On top of a serving robot's neck, behind its touchscreen head, is a ledge that staff reach for in an emergency. Datum: the ledge's top plane, which falls 9 degrees to the rear; x from the middle, y rearward, mm.
- Steel shelf 18 below the top, with clear holes at (±44, 52) and (±44, 96) for screws from below.
- Emergency stop button with a 16 mm thread at (0, 56), pressed with about 20 N.
- Camera looking at the ceiling at (0, 105): lens ring 20 across, in a dark round pane 62 across and 1 thick that lies flush.
- The neck cover below is about 191 wide and ends level, 33 below the datum's origin.
- In front the head's flat back crosses the top plane at y 26 and leans over the ledge, 21 degrees from square.
- Wiped daily, spills possible. 3,000 a year.

The cap is a shallow lid, moulded in ABS with 3 mm walls and a well-rounded edge. It is 193 mm wide at its foot and about 140 mm long. Its skirt ends on a level line above the neck cover, and its front is cut to the slope of the head's back.

The stop button sits in a 16.2 mm hole, with screw bosses on both sides of it. Taken as a strip between bosses 88 mm apart, 47 mm wide from the front edge to the camera's recess, less the hole, the top sees about 9.5 MPa from 20 N. ABS bears several times that.

Four bosses reach down to the steel shelf. Their pilot holes stop 2.8 mm under the surface, so no screw shows or lets water in. The skirt's level cut leaves the bosses whole: trimmed with it, the two rear ones would bear on the shelf with less than half of their faces, and stand up to 0.65 mm clear of it at the back. So all four run the full 18 mm below the top, the rear two just past the skirt's foot, inside the neck cover.

For the camera there is a round recess 1 mm deep and 62.4 mm wide, which takes the pane flush, with a 30 mm hole in its floor for the lens ring. A small blind pin hole lies beside the button.

The part in FreeCAD (millimetres):

```python
"""Ledge cap."""

import math
from itertools import accumulate

import FreeCAD as App
import Part
from FreeCAD import Vector

WALL = 3
SEAM = 0.3
PANEL_HOLE = 16.2
X_AXIS = Vector(1, 0, 0)
LEDGE_SEAM, LEDGE_HALF, LEDGE_FALL = 1064, 96, 9
LEDGE = App.Placement(Vector(0, -125, 1097), App.Rotation(X_AXIS, -LEDGE_FALL))
LEDGE_LENGTH = 154
STOP_Y = 56
PIN_HOLE_X = 18.5
SKY_EYE_Y = 105
SKY_EYE_D = 62
HEAD_LEAN = 30
HEAD = App.Placement(Vector(0, -178.5, 1039), App.Rotation(X_AXIS, 90 - HEAD_LEAN))
HEAD_DEPTH = 42
LEDGE_SCREWS = [(x, y) for x in (-44, 44) for y in (52, 96)]
LEDGE_SHELF = -18


def sin(degrees):
    return math.sin(math.radians(degrees))


def cos(degrees):
    return math.cos(math.radians(degrees))


def oval(half, front, rear, n, inset=0.0, steps=10):
    """The right half of a full-cornered oval as points from -y to +y. n: 2 is an ellipse, 5 nearly square."""
    points = []
    for k in range(-steps, steps + 1):
        length, power = (front, rear)[k > 0], n[k > 0]
        c, s = abs(cos(90 * k / steps)), abs(sin(90 * k / steps))
        r = (c ** power + s ** power) ** (-1 / power)
        normal = Vector((c * r) ** (power - 1) / half, (s * r) ** (power - 1) / length, 0).normalize()
        x, y = half * c * r - inset * normal.x, length * s * r - inset * normal.y
        points.append((round(x, 9), math.copysign(y, k)))
    return points


def lifted(points, z):
    return [Vector(x, y, z) for x, y in points]


def knots(points):
    return [0.0, *accumulate((b - a).Length for a, b in zip(points, points[1:]))]


def spline(points, start, end, spacing):
    """A cubic spline through the points at these knots, with these derivatives at its ends."""
    last = len(points) - 1
    first_pole = points[0] + start * ((spacing[1] - spacing[0]) / 3)
    last_pole = points[-1] - end * ((spacing[-1] - spacing[-2]) / 3)
    t = [spacing[0], *spacing, spacing[-1]]
    ratios, parts = [0.0], [first_pole]
    for i in range(1, last):
        a, b, c, d, e = t[i - 1:i + 4]
        low = (d - c) ** 2 / (d - a)
        high = (c - b) ** 2 / (e - b)
        middle = (d - c) * (c - a) / (d - a) + (c - b) * (e - c) / (e - b)
        pivot = middle - low * ratios[-1]
        parts.append((points[i] * (d - b) - parts[-1] * low) * (1 / pivot))
        ratios.append(high / pivot)
    poles = [last_pole]
    for i in range(last - 1, -1, -1):
        poles.append(parts[i] - poles[-1] * ratios[i])
    curve = Part.BSplineCurve()
    curve.buildFromPolesMultsKnots([points[0], *poles[::-1], points[-1]], [4] + [1] * (last - 1) + [4], spacing, False, 3)
    return curve.toShape()


def half_ring(points, spacing):
    """A spline through the points, which leaves the middle plane squarely."""
    start = (points[1] - points[0]).Length / (spacing[1] - spacing[0])
    end = (points[-1] - points[-2]).Length / (spacing[-1] - spacing[-2])
    return spline(points, Vector(start, 0, 0), Vector(-end, 0, 0), spacing)


def mirrored(shape):
    return shape.mirror(Vector(0, 0, 0), X_AXIS)


def ring(points, spacing):
    """A closed wire from its right half."""
    right = half_ring(points, spacing)
    return Part.Wire([right, mirrored(right)])


def hull(*bands):
    """A symmetric solid skinned through bands of half rings: smooth within a band, creased between bands."""
    spacing = knots(bands[0][0])
    right = []
    for band in bands:
        wires = [Part.Wire([half_ring(points, spacing)]) for points in band]
        right += Part.makeLoft(wires, False, len(band) == 2, False, 8).Faces
    ends = [Part.Face(ring(points, spacing)) for points in (bands[0][0], bands[-1][-1])]
    shell = Part.makeCompound([*right, *(mirrored(face) for face in right), *ends])
    shell.sewShape()
    return Part.makeSolid(shell.Shells[0])


def skin(inset, *bands):
    """The hull through these bands: smooth where it shows, and from ring to ring on the hidden side of a wall."""
    return hull(*(pair for band in bands for pair in zip(band, band[1:]))) if inset else hull(*bands)


def round_over(steps=6, last=86):
    """Shares (across, along) of a rounded edge, from the flat face to the drafted side."""
    return [(sin(last * k / steps) / sin(last), (1 - cos(last * k / steps)) / (1 - cos(last))) for k in range(steps + 1)]


def side_of(plane, size=2000):
    """All that lies in front of a plane."""
    box = Part.makeBox(size, size, size, Vector(-size / 2, -size / 2, 0))
    return box.transformed(plane.toMatrix())


def below(z):
    return App.Placement(Vector(0, 0, z), App.Rotation(X_AXIS, 180))


def behind(y):
    return App.Placement(Vector(0, y, 0), App.Rotation(X_AXIS, -90))


def peg(at, way, d, length, draft=0.0):
    """A pin from a point along a direction; with draft it grows that way."""
    if draft:
        return Part.makeCone(d / 2, d / 2 + length * math.tan(math.radians(draft)), length, Vector(*at), way)
    return Part.makeCylinder(d / 2, length, Vector(*at), way)


UP = Vector(0, 0, 1)
GATE_FLATS = {"ledge": LEDGE_LENGTH - 0.6}  # small flats where the gates are cut off
BOSS_D = 7
PILOT_D = 2.8


def pilots(tops, way, depth=9):
    """Holes for 3.5 mm thread-forming screws."""
    return [peg(top, way, PILOT_D, depth, -0.5) for top in tops]


def bosses(tops, way, length):
    return [peg(top, way, BOSS_D, length, 0.7) for top in tops]


def in_head(plane):
    """All that lies in front of the head's back, in the coordinates of this plane."""
    back = HEAD * App.Placement(Vector(0, 0, -HEAD_DEPTH - SEAM), App.Rotation())
    return side_of(plane.inverse() * back)


def ledge_body(inset=0.0):
    plan = lambda i, z: lifted(oval(LEDGE_HALF, 40, LEDGE_LENGTH, (2, 2.3), i), z)
    edge = [plan(inset + (13 - inset) * (1 - u), -inset - (9 - inset) * v) for u, v in round_over(5, 87)]
    return skin(inset, edge, [edge[-1], plan(inset - 1, -45 - inset)])


LEDGE_BOSSES = [(x, y, LEDGE_SHELF) for x, y in LEDGE_SCREWS]

cap = ledge_body()
cap = cap.cut(ledge_body(WALL))
cap = cap.cut(in_head(LEDGE))
cap = cap.cut(side_of(LEDGE.inverse() * below(LEDGE_SEAM + SEAM)))
cap = cap.fuse(bosses(LEDGE_BOSSES, UP, -LEDGE_SHELF - 2))  # after the level cut, which would trim the rear two short of the shelf
for tool in [*pilots(LEDGE_BOSSES, UP, 15.2), side_of(behind(GATE_FLATS["ledge"]))]:
    cap = cap.cut(tool)
for tool in [
    peg((0, STOP_Y, -5), UP, PANEL_HOLE, 6),
    peg((0, SKY_EYE_Y, -5), UP, 30, 6),
    peg((0, SKY_EYE_Y, -1), UP, SKY_EYE_D + 0.4, 2, 2),
    peg((PIN_HOLE_X, STOP_Y, -1.5), UP, 2, 2, 2),
]:
    cap = cap.cut(tool)

result = cap
Part.show(result)
```
